A tall sheet-steel door, 1.5 mm thick, is held only at its foot and by one lock near its top. Foam round its edge pushes it outward, and if it bows, the seal leaks. Design a stiffener for its inside.

Measure from the middle of the doorway's lower edge, in the front face. The door's inner face is 1.5 mm deep and about 231 mm wide at mid-height. The foam's lower run ends 50 mm up. The lock is centred 700 mm up, and its nut reaches down to 687 mm. An earth stud stands 64 mm right of centre, 330 mm up, under a nut 14.2 mm across.

The foam, squeezed by 2.8 mm, presses with at most 0.3 N per mm on each long side. A wire stay that limits the door's tilt pulls with 11 N. Its M6 stud is to stand on this part, 560 mm up, pointing to the right, and carries a thumb nut 16 mm across.

The door weighs about 3 kg and is lifted by hand. 2,000 a year.

Depth gives stiffness for little weight, so this is a top hat in 1 mm DC01: a crown 60 mm wide, 20 mm high, with 14 mm flanges for spot welds. It is laser cut and folded four times, then coated with the door.

It runs from 62 to 670 mm up, which covers nearly the whole span between foot and lock and leaves 17 mm below the lock's nut. At 88 mm overall it passes the earth stud's nut with 13 mm to spare.

Together with the door's sheet it has a second moment of about 24,000 mm⁴. Over 700 mm the foam then bows the door by 5 x 0.6 x 700⁴ / (384 x 210,000 x 24,000) = 0.4 mm, so most of the 2.8 mm squeeze remains.

The height also serves the stay. With its stud at the middle of the upright flank, the 16 mm thumb nut turns 1 mm clear of the flange.

The model, in build123d:

```python
"""Door stiffener. A top hat between the door's foot and its lock; it keeps the door from bowing off its gasket. The origin is the middle of its lower end, 62 mm above the doorway's lower edge, on the door's inner face; y runs up the door and z toward its front, so the hat stands toward -z."""

from build123d import *

STIFFENER_Y, STIFFENER_W, STIFFENER_H, STIFFENER_FLANGE, STIFFENER_T = (62, 670), 60, 20, 14, 1


def folded(path, thickness, radius):
    """The section of a sheet folded along this middle line, with that inner radius."""
    points = [Vector(p) for p in path]
    ways = [(b - a).normalized() for a, b in zip(points, points[1:])]
    normals = [Vector(-w.Y, w.X) for w in ways]
    mitres = [(a + b) * (thickness / 2 / (1 + a.dot(b))) for a, b in zip(normals[:1] + normals, normals + normals[-1:])]
    with BuildSketch() as section:
        Polygon(*[p - m for p, m in zip(points, mitres)], *[p + m for p, m in zip(points, mitres)][::-1], align=None)
        for point, mitre, before, after in zip(points[1:], mitres[1:], ways, ways[1:]):
            inward = mitre if before.cross(after).Z > 0 else -mitre
            fillet(section.vertices().sort_by_distance(point - inward)[0], radius + thickness)
            fillet(section.vertices().sort_by_distance(point + inward)[0], radius)
    return section.sketch


web, edge, low, high = (STIFFENER_W - STIFFENER_T) / 2, STIFFENER_W / 2 + STIFFENER_FLANGE, -STIFFENER_T / 2, STIFFENER_T / 2 - STIFFENER_H
with BuildPart() as stiffener:
    with BuildSketch(Plane.XZ):
        add(folded([(-edge, low), (-web, low), (-web, high), (web, high), (web, low), (edge, low)], STIFFENER_T, STIFFENER_T))
    extrude(amount=STIFFENER_Y[0] - STIFFENER_Y[1])

result = stiffener.part
```
